- Outer skin of the operator's console on a greenhouse robot. It should look friendly and be used standing.
- Datum: foot of the front, on the nose deck; the operator's floor is 305 mm lower.
- From 170 mm back the console stands on the body's roof, 294.5 mm up.
- Room: 620 mm between two stop buttons on that roof; the mast's foot begins 492 mm back.
- Touch panel: 271 × 213 mm, cut-out 260 × 202.
- Two button tubs, 208 × 66 mm inside with round ends, welded behind the skin.
- Two lamp tubs, 80 mm inside. A backing plate of 360 × 130 mm is taped behind any other front openings.
- Rear service door, 480 × 280 mm, with twelve M4 screws on a 460 × 260 rectangle.
- Side plates are welded inside the edges.
- Drips and damp. 50 a year.

A single strip can make front, desk, roof and back, which leaves no seam where water drips. I cut it from 1.5 mm steel and roll three creases to 25 mm outside. Soft bends suit the friendly look and need no tool of their own.

The front leans back 17°. The desk above it slopes at 48°, which puts the screen about 0.85 m above the operator's floor, facing up to someone standing. The panel sits in the middle of the desk with a button tub on each side, 440 mm apart, so the width comes to 550 mm. The back stands 440 mm from the foot, clear of the mast.

The face costs only laser time: two 80 mm eyes 192 mm apart, an 82 × 46 nose and a curved smile. The backing plate closes nose and smile.

The back has a 440 × 240 doorway, which the door laps by 20 mm.

CAD program (FreeCAD, mm):

```python
"""Console shell."""

import math
import FreeCAD as App
import Part
from FreeCAD import Vector

LEFT = Vector(-1, 0, 0)
RIGHT = Vector(1, 0, 0)
BACK = Vector(0, 1, 0)
UP = Vector(0, 0, 1)
SIDES = (-1, 1)
CLINCH_HOLE = {4: 5.4, 5: 6.4, 6: 8.7}
SKIN = 1.5
EDGE_BREAK, FITTING_D = 0.3, 35  # large sheets that hands or cables meet have their cut edges brushed off; holes up to this size take a nut, screw or fitting and stay square
RAIL_Z = 200
DECK_Z = RAIL_Z + 260
SEAM = 0.5
HOOD_L = 960
HOOD_Z = RAIL_Z + 555
CONSOLE_W, CONSOLE_Y, CONSOLE_R = 550, -650, 25
CREASE, RIDGE, CONSOLE_DEPTH = (135, 446), (325, 660), 440
CONSOLE_Z = DECK_Z + SEAM
FACE_LEAN = math.degrees(math.atan2(CREASE[1], CREASE[0]))
DESK_LEAN = math.degrees(math.atan2(RIDGE[1] - CREASE[1], RIDGE[0] - CREASE[0]))
FACE = App.Placement(Vector(0, 0, 0), App.Rotation(RIGHT, FACE_LEAN))
DESK = App.Placement(Vector(0, *CREASE), App.Rotation(RIGHT, DESK_LEAN))
STEP = (-HOOD_L / 2 - CONSOLE_Y, HOOD_Z - CONSOLE_Z)  # the corner of the hood that the console sits over
EYE_D = 80
EYE_PITCH = 192
EYE_S = 380
SNOUT, SNOUT_S = (82, 46), 276
SMILE_SPAN, SMILE_SAG, SMILE_W, SMILE_S = 310, 58, 20, 206
PANEL_CUT = (260, 202)
PANEL_S = 138
RECESS = (208, 66)
RECESS_X = 220
RECESS_S = 135
DOORWAY, DOOR_Z, DOOR_LAP = (440, 240), 930, 20


def rim_screws(width, height, across, up):
    """Screws spaced evenly round a rectangle."""
    return [(width * (i / (across - 1) - 0.5), height * (j / (up - 1) - 0.5))
            for i in range(across) for j in range(up) if i in (0, across - 1) or j in (0, up - 1)]


DOOR_SCREWS = rim_screws(DOORWAY[0] + DOOR_LAP, DOORWAY[1] + DOOR_LAP, 5, 3)


def rounded(points, radii):
    """Face of a polygon with a radius at each corner; 0 leaves the corner sharp."""
    corners = []
    for k, (p, r) in enumerate(zip(points, radii)):
        a = (points[k - 1] - p).normalize()
        b = (points[(k + 1) % len(points)] - p).normalize()
        half = a.getAngle(b) / 2
        reach = r / math.tan(half)
        middle = p + (a + b).normalize() * (r / math.sin(half) - r)
        corners.append((p + a * reach, middle, p + b * reach))
    edges = []
    for k, (start, middle, end) in enumerate(corners):
        if radii[k]:
            edges.append(Part.Arc(start, middle, end).toShape())
        edges.append(Part.LineSegment(end, corners[(k + 1) % len(corners)][0]).toShape())
    return Part.Face(Part.Wire(edges))


def rectangle(width, height, y=0, radius=0):
    """Rectangle centred on x = 0 at height y."""
    w, h = width / 2, height / 2
    points = [Vector(-w, y - h, 0), Vector(w, y - h, 0), Vector(w, y + h, 0), Vector(-w, y + h, 0)]
    return rounded(points, [radius] * 4)


def circle(x, y, d):
    return Part.Face(Part.Wire([Part.Circle(Vector(x, y, 0), UP, d / 2).toShape()]))


def upright_slot(x, y, length, width):
    r, h = width / 2, (length - width) / 2
    a, b = Vector(x + r, y - h, 0), Vector(x + r, y + h, 0)
    c, d = Vector(x - r, y + h, 0), Vector(x - r, y - h, 0)
    return Part.Face(Part.Wire([
        Part.LineSegment(a, b).toShape(),
        Part.Arc(b, Vector(x, y + h + r, 0), c).toShape(),
        Part.LineSegment(c, d).toShape(),
        Part.Arc(d, Vector(x, y - h - r, 0), a).toShape(),
    ]))


def folded(points, t, radius):
    """Section of a bent sheet. One face runs through points, and the metal lies to their left, inside the bends; radius is inside the bends."""
    line = [Vector(*p, 0) for p in points]
    ways = [(b - a).normalize() for a, b in zip(line, line[1:])]
    normals = [Vector(-w.y, w.x, 0) for w in ways]
    mitres = [normals[0]]
    mitres += [(a + b) * (1 / (1 + a.dot(b))) for a, b in zip(normals, normals[1:])]
    mitres.append(normals[-1])
    back = [p + m * t for p, m in zip(line, mitres)]
    bends = len(line) - 2
    return rounded(line + back[::-1], [0] + [radius + t] * bends + [0, 0] + [radius] * bends + [0])


def cut_openings(sheet, plane, openings, t):
    """Cuts openings drawn on a plane through the sheet behind it."""
    tools = []
    for opening in openings:
        tool = opening.translated(Vector(0, 0, -2 * t)).extrude(Vector(0, 0, 3 * t))
        tools.append(tool.transformed(plane.toMatrix()))
    return sheet.cut(tools)


def break_edges(sheet, t, size, fitting=FITTING_D):
    """Breaks the cut edges on both faces of the sheet; size 0 leaves it as cut."""
    if not size:
        return sheet
    cut, skin = [], []
    for face in sheet.Faces:
        narrow = 2 * face.Area < t * sum(e.Length for e in face.Edges)
        (cut if narrow else skin).extend(face.Edges)
    edges = [e for e in cut if any(e.isSame(s) for s in skin)]
    return sheet.makeChamfer(size, [e for e in edges if not e.isClosed() or 2 * e.Curve.Radius > fitting])


CONSOLE_LINE = [(CONSOLE_DEPTH, STEP[1]), (CONSOLE_DEPTH, RIDGE[1]), RIDGE, CREASE, (0, 0)]
CONSOLE_REAR = App.Placement(Vector(0, CONSOLE_DEPTH, DOOR_Z - CONSOLE_Z), App.Rotation(LEFT, UP, BACK))
EYES = [(s * EYE_PITCH / 2, EYE_S) for s in SIDES]
RECESSES = [(s * RECESS_X, RECESS_S) for s in SIDES]


def nose_and_smile():
    nose = rectangle(*SNOUT, SNOUT_S, 3)
    radius = ((SMILE_SPAN / 2) ** 2 + SMILE_SAG ** 2) / (2 * SMILE_SAG)
    sweep = math.asin(SMILE_SPAN / 2 / radius)
    r = SMILE_W / 2

    def at(rho, angle):
        return Vector(rho * math.sin(angle), SMILE_S + radius - rho * math.cos(angle), 0)

    right_tip = at(radius, sweep) + Vector(math.cos(sweep), math.sin(sweep), 0) * r
    left_tip = at(radius, -sweep) + Vector(-math.cos(sweep), math.sin(sweep), 0) * r
    smile = Part.Face(Part.Wire([
        Part.Arc(at(radius + r, -sweep), at(radius + r, 0), at(radius + r, sweep)).toShape(),
        Part.Arc(at(radius + r, sweep), right_tip, at(radius - r, sweep)).toShape(),
        Part.Arc(at(radius - r, sweep), at(radius - r, 0), at(radius - r, -sweep)).toShape(),
        Part.Arc(at(radius - r, -sweep), left_tip, at(radius + r, -sweep)).toShape(),
    ]))
    return [nose, smile]


edge = EDGE_BREAK

section = folded(CONSOLE_LINE, SKIN, CONSOLE_R - SKIN)
side = App.Placement(Vector(-CONSOLE_W / 2, 0, 0), App.Rotation(BACK, UP, RIGHT))
shell = section.transformed(side.toMatrix()).extrude(Vector(CONSOLE_W, 0, 0))
shell = cut_openings(shell, FACE, [circle(x, y, EYE_D) for x, y in EYES] + nose_and_smile(), SKIN)
shell = cut_openings(shell, DESK, [rectangle(*PANEL_CUT, PANEL_S)] + [upright_slot(x, y, *RECESS) for x, y in RECESSES], SKIN)
shell = cut_openings(shell, CONSOLE_REAR, [rectangle(*DOORWAY, 0, 8)] + [circle(x, y, CLINCH_HOLE[4]) for x, y in DOOR_SCREWS], SKIN)
shell = break_edges(shell, SKIN, edge)

result = shell
Part.show(result)
```
